Each crawler has six magnet housings that hang from the deck. Design the piece that joins a housing to the plate above it.

Datum is the centre of the housing's top face, 26 mm (x) by 56 mm (y). That face has M3 threads, 7 mm deep, at x 9.8, y ±24.8 and at x -9, y ±24. The plate above lies flat, 9 mm higher. Two M3 screws come down through it at x 5, y ±14 and reach 8.6 mm below its underside. They are tightened from above the deck, with the housing already on your part.

The steel pulls each housing down with up to 110 N. It all hangs in sea water, and weight counts. That makes 240 a year.

I make it a 9 mm block with the housing's own outline, milled from 6061-T6 and anodised. It screws down to the housing first. The two screws from the deck then thread into it, with about 8 mm of thread in use. They sit 5 mm to one side of the pull, so the block pries against the plate at its edge, x 13, and each screw carries 110 x 13 / 8 / 2 = 89 N, which is still little for an M3.

The housing screws' heads have to sit below the top face, so they bear on 4 mm of metal and end 2 mm under the plate. At x -9 normal counterbores fit. At x 9.8, y 24.8 a 5.8 mm counterbore would leave a wall of only 0.3 mm on two sides, so those two corners are cut away as open 7 mm steps.

Between the deck screws a 20 x 19 mm pocket goes down to a 1.5 mm floor and saves about 7 g a piece. All of this is cut from the top in one set-up; the underside is then faced to height.

The model, in CadQuery:

```python
"""Magnet cap."""

import cadquery as cq

CLEAR = {1.6: 1.8, 2: 2.4, 2.5: 2.9, 3: 3.4, 4: 4.5, 6: 6.6}  # ISO 273
COUNTERBORE = {1.6: 3.3, 2.5: 4.8, 3: 5.8, 4: 7.5}
CASE_W = 26
CASE_L = 56
CAP_H = 9
CAP_LEDGE = 4
CAP_NOTCH = 7
CASE_SCREWS = [(x, side * y) for x, y in ((9.8, 24.8), (-9, 24)) for side in (-1, 1)]
MOUNT_SCREWS = [(5, -14), (5, 14)]  # threads for the two screws from the deck

notches = (
    cq.Workplane("XY", origin=(0, 0, CAP_LEDGE))
    .pushPoints([(CASE_W / 2, side * CASE_L / 2) for side in (-1, 1)])
    .rect(2 * CAP_NOTCH, 2 * CAP_NOTCH)
    .extrude(CAP_H)
    .edges("|Z")
    .fillet(3.2)
)

pocket = (
    cq.Workplane("XY", origin=(0, 0, 1.5))
    .rect(20, 19)
    .extrude(CAP_H)
    .edges("|Z")
    .fillet(3.5)
)

cap = (
    cq.Workplane("XY")
    .rect(CASE_W, CASE_L)
    .extrude(CAP_H)
    .edges("|Z")
    .fillet(1)
    .cut(notches)
    .faces(">Z")
    .workplane(origin=(0, 0, CAP_H))
    .pushPoints(CASE_SCREWS[:2])
    .hole(CLEAR[3])
    .pushPoints(CASE_SCREWS[2:])
    .cboreHole(CLEAR[3], COUNTERBORE[3], CAP_H - CAP_LEDGE)
    .pushPoints(MOUNT_SCREWS)
    .hole(3)
    .cut(pocket)
)

result = cap
```
